The gimbal's controller needs a housing on the slanted arm that turns with the camera.

- Board: 63 × 45 × 1.6 mm, with four 2.4 mm holes on 56 × 38 mm. Parts, plugs and bent leads need 11 mm above it.
- Ten leads leave from plugs on the board's top and must go round one long edge and down into the arm.
- Arm: a flat seat 26 mm wide. From a datum on its centre line, two M3 threads lie at x = 9, y = ±12 mm, and a lead hole of 9 mm at x = −1, y = −21 mm.
- A lid closes the top and presses on the board round its holes; its 2.2 mm self-tapping screws pass through the board's holes.
- Outdoors in dry weather, with the arm's vibration. Every gram turns with the camera.
- 50 a year.

Light weight, 50 pieces and several small posts point to sintered PA12, which needs no tool. Walls and floor are 1.6 mm, and the box is 68 × 56 × 18.5 mm outside.

I set the board 3 mm off centre. That leaves 0.9 mm along one long edge and 6.9 mm along the other, where the leads turn down to a 9 mm hole in the floor that lines up with the arm's.

Four posts, 5.4 mm across, hold the board 5.5 mm above the outside of the floor. The heads of the two M3 screws reach 3.3 mm, so they lie under the board with over 2 mm to spare. Above the board 11.4 mm remain for plugs and leads. The posts have 1.8 mm holes, into which the lid's screws cut their own thread, so four screws hold both lid and board.

The part in build123d (millimetres):

```python
"""Control box."""

from build123d import *

CLEAR = {2: 2.4, 2.5: 2.9, 3: 3.4, 4: 4.5}
BOX_W = 68
BOX_L = 56
BOX_H = 18.5
BOX_WALL = 1.6
CONTROL_Y = 3
CONTROL_Z = 5.5
CONTROL_HOLES = (56, 38)
BOX_SCREWS, BOX_LEAD, BOX_LEAD_D = [(9, -12), (9, 12)], (-1, -21), 9
RISE, HANG = (Align.CENTER, Align.CENTER, Align.MIN), (Align.CENTER, Align.CENTER, Align.MAX)
UP = (0, 0, 1)


def corners(w, h):
    return [(x * w / 2, y * h / 2) for x in (-1, 1) for y in (-1, 1)]


def spots(points, level, out=UP):
    """Places on the face at that level which looks toward out; the points give the two other coordinates."""
    axis = [abs(v) for v in out].index(1)
    return [Plane((*p[:axis], level, *p[axis:]), z_dir=out).location for p in points]


def drilled(places, d, depth):
    with Locations(*places):
        Cylinder(d / 2, depth, align=HANG, mode=Mode.SUBTRACT)


def block(x, y, z, mode=Mode.ADD):
    with Locations((sum(x) / 2, sum(y) / 2, sum(z) / 2)):
        Box(abs(x[1] - x[0]), abs(y[1] - y[0]), abs(z[1] - z[0]), mode=mode)


def across(width):
    return -width / 2, width / 2


CONTROL_POSTS = [(x, CONTROL_Y + y) for x, y in corners(*CONTROL_HOLES)]

with BuildPart() as box:
    with BuildSketch():
        RectangleRounded(BOX_W, BOX_L, 2.5)
    extrude(amount=BOX_H)
    block(across(BOX_W - 2 * BOX_WALL), across(BOX_L - 2 * BOX_WALL), (BOX_WALL, BOX_H), Mode.SUBTRACT)
    with Locations(*CONTROL_POSTS):
        Cylinder(2.7, CONTROL_Z, align=RISE)
    drilled(spots(CONTROL_POSTS, CONTROL_Z), 1.8, CONTROL_Z)
    drilled(spots(BOX_SCREWS, BOX_WALL), CLEAR[3], BOX_WALL)
    drilled(spots([BOX_LEAD], BOX_WALL), BOX_LEAD_D, BOX_WALL)

result = box.part
```
